A finishing bowl needs a cover that keeps in splash and dampens the rattle of the media. The bowl's rim is the datum: a flat ring 352 mm inside and 372 mm outside, with a soft sealing cord that stands 1.6 mm proud and needs about 120 N to close. A 12 mm rod stands on the axis up to 77 mm above the rim, and its top 30 mm is taken by washers and a hand knob. The knob can pull with 800 N, but a fixed stop, 30 mm across and 15 mm below the rim, should take over before the cover is overstrained. It is lifted off by hand for each batch and shakes at 28.75 Hz in wet compound. Annual quantity: 500.

Two skins with air between them damp noise and make a stiff but light cover, and rotomoulding gives both in one hollow HDPE piece with 4 mm walls.

The cover is 372 mm across, like the rim. A spigot 348 mm in diameter and 12 mm deep enters the rim with 2 mm a side. The hub stands 47 mm high, which leaves the rod's top 30 mm free, and has a 14 mm hole formed by a core pin. This hole centres the cover on the rod, with 1 mm a side.

Five hollow ribs run from hub to edge and carry the knob's pull out to the rim. The lower skin is dished, and its centre lies 8 mm above the stop. I estimate 55 N/mm at the hub, so at most 440 N reaches the rim, well over the cord's 120 N, before the stop takes the rest. That stiffness is still to be tested. The mould needs a vent; its 10 mm hole is put in the lower skin and plugged.

CAD program (build123d, mm):

```python
"""Lid."""

import functools
import math
from build123d import *

ROTO_EDGE_R = 6
ROTO_SKIN_R = 1.5
NECK_R = 186
BOWL_WALL = 10
LID_H, LID_EDGE_H, LID_CROWN_H, LID_HUB_R, LID_HUB_LEAN, LID_BLEND_R = 47, 19, 25, 32, 2, 2
LID_RIM_R = 2  # the powder fills no sharp edge
LID_WALL, LID_HOLE_R, LID_RUN_OUT = 4, 7, 22  # two skins, which keep the noise in
LID_SPIGOT_R, LID_SPIGOT_H = NECK_R - BOWL_WALL - 2, 12
DISH_IN_R, DISH_OUT_R, DISH_H = LID_HOLE_R + 1, LID_SPIGOT_R - 1, 5  # the lower skin
DISH_SLOPE = math.degrees(math.atan2(DISH_H, DISH_OUT_R - DISH_IN_R))
LID_SECTION = [(DISH_IN_R, DISH_H - LID_SPIGOT_H, LID_RIM_R), (DISH_OUT_R, -LID_SPIGOT_H, ROTO_EDGE_R), (LID_SPIGOT_R, 0),
               (NECK_R, 0, LID_RIM_R), (NECK_R - 0.5, LID_EDGE_H, 8), (LID_HUB_R, LID_CROWN_H, LID_BLEND_R),
               (LID_HUB_R - LID_HUB_LEAN, LID_H, 5), (LID_HOLE_R, LID_H, LID_RIM_R)]
LID_RIB_COUNT, LID_RIB_START, LID_RIB_L, LID_RIB_W, LID_RIB_DRAFT, LID_RIB_EDGE_R = 5, -90, 179, 24, 4, 3
LID_RIB_Z, LID_RIB_SLOPE = 50, 9.4  # its crest's height on the axis, and its fall
LID_VENT_R = 70
LID_VENT_D = 10
VENT_IN_LID = Pos(DISH_IN_R, 0, DISH_H - LID_SPIGOT_H) * Rot(0, DISH_SLOPE, 0) * Pos(LID_VENT_R - DISH_IN_R, 0, 0)


def outline(corners):
    with BuildSketch() as sketch:
        Polygon(*[corner[:2] for corner in corners], align=None)
        for x, y, *radius in corners:
            if any(radius):
                fillet(sketch.vertices().sort_by_distance((x, y, 0))[0], radius[0])
    return sketch.sketch


def both_sides(half):
    return half + [(-x, *rest) for x, *rest in reversed(half)]


def inset(corners, wall):
    """The section one wall further in; its corners run anticlockwise."""
    inner = []
    for before, (r, z, *radius), after in zip(corners[-1:] + corners, corners, corners[1:] + corners[:1]):
        come, go = Vector(r - before[0], z - before[1]).normalized(), Vector(after[0] - r, after[1] - z).normalized()
        shift = Vector(-come.Y - go.Y, come.X + go.X) * (wall / (1 + come.dot(go)))
        rounded = sum(radius) - wall * math.copysign(1, come.cross(go).Z)
        inner.append((r + shift.X, z + shift.Y, max(rounded, ROTO_SKIN_R)) if r else (0, z + shift.Y))
    return inner


def turned(corners, wall=0):
    """A section revolved about z; with wall, the room inside it."""
    with BuildPart() as part:
        with BuildSketch(Plane.XZ):
            add(outline(inset(corners, wall) if wall else corners))
        revolve(axis=Axis.Z)
    return part.part


def lid_rib(wall=0):
    """A hollow rib along x, blended into the lid's crown; with wall, the room in it."""
    half, blend = LID_RIB_W / 2 - wall, LID_BLEND_R + wall
    crown = math.degrees(math.atan2(LID_CROWN_H - LID_EDGE_H, NECK_R - LID_HUB_R))
    root = Pos(LID_HUB_R, 0, LID_CROWN_H - wall - 0.3) * Rot(0, crown, 0) * Pos(-LID_HUB_R, 0, 0)
    crest = Plane(Pos(0, 0, LID_RIB_Z) * Rot(0, LID_RIB_SLOPE, 0))
    side = [(half + blend + 1, -2), (half + blend + 1, 0), (half, 0, blend), (half - LID_H * math.tan(math.radians(LID_RIB_DRAFT)), LID_H)]
    with BuildPart() as part:
        extrude(root * (Plane.YZ * outline(both_sides(side))), amount=LID_RIB_L)
        if wall:  # the skin runs out at the rib's tip, and rounds the corners between rib and hub
            split(bisect_by=Plane(Pos(LID_RIB_L, 0, LID_EDGE_H - wall - 0.1) * Rot(0, LID_RUN_OUT, 0)), keep=Keep.BOTTOM)
            corner = LID_HUB_R - wall
            with BuildSketch(Plane.XY.offset(LID_CROWN_H - wall - 2)):
                Polygon((corner - 4, -half - 3), (corner + 3, 1.2 - half), (corner + 3, half - 1.2), (corner - 4, half + 3), align=None)
            extrude(amount=LID_H, dir=(-2 * LID_HUB_LEAN, 0, LID_H - LID_CROWN_H))
        split(bisect_by=crest.offset(-wall), keep=Keep.BOTTOM)
        Hole(LID_HUB_R - 10)
        if not wall:
            fillet(part.faces().filter_by(crest)[0].edges().sort_by(SortBy.LENGTH)[-2:], LID_RIB_EDGE_R)
    return part.part


@functools.cache
def lid_body(wall=0):
    """The lid as its mould shapes it; with wall, the room between its skins."""
    with BuildPart() as part:
        add(turned(LID_SECTION, wall), rotation=(0, 0, 90))
        with PolarLocations(0, LID_RIB_COUNT, LID_RIB_START):
            add(lid_rib(wall))
    return part.part


with BuildPart() as part:
    add(lid_body())
    add(lid_body(LID_WALL), mode=Mode.SUBTRACT)
    with Locations(VENT_IN_LID):
        Hole(LID_VENT_D / 2, 2 * LID_WALL)

result = part.part
```
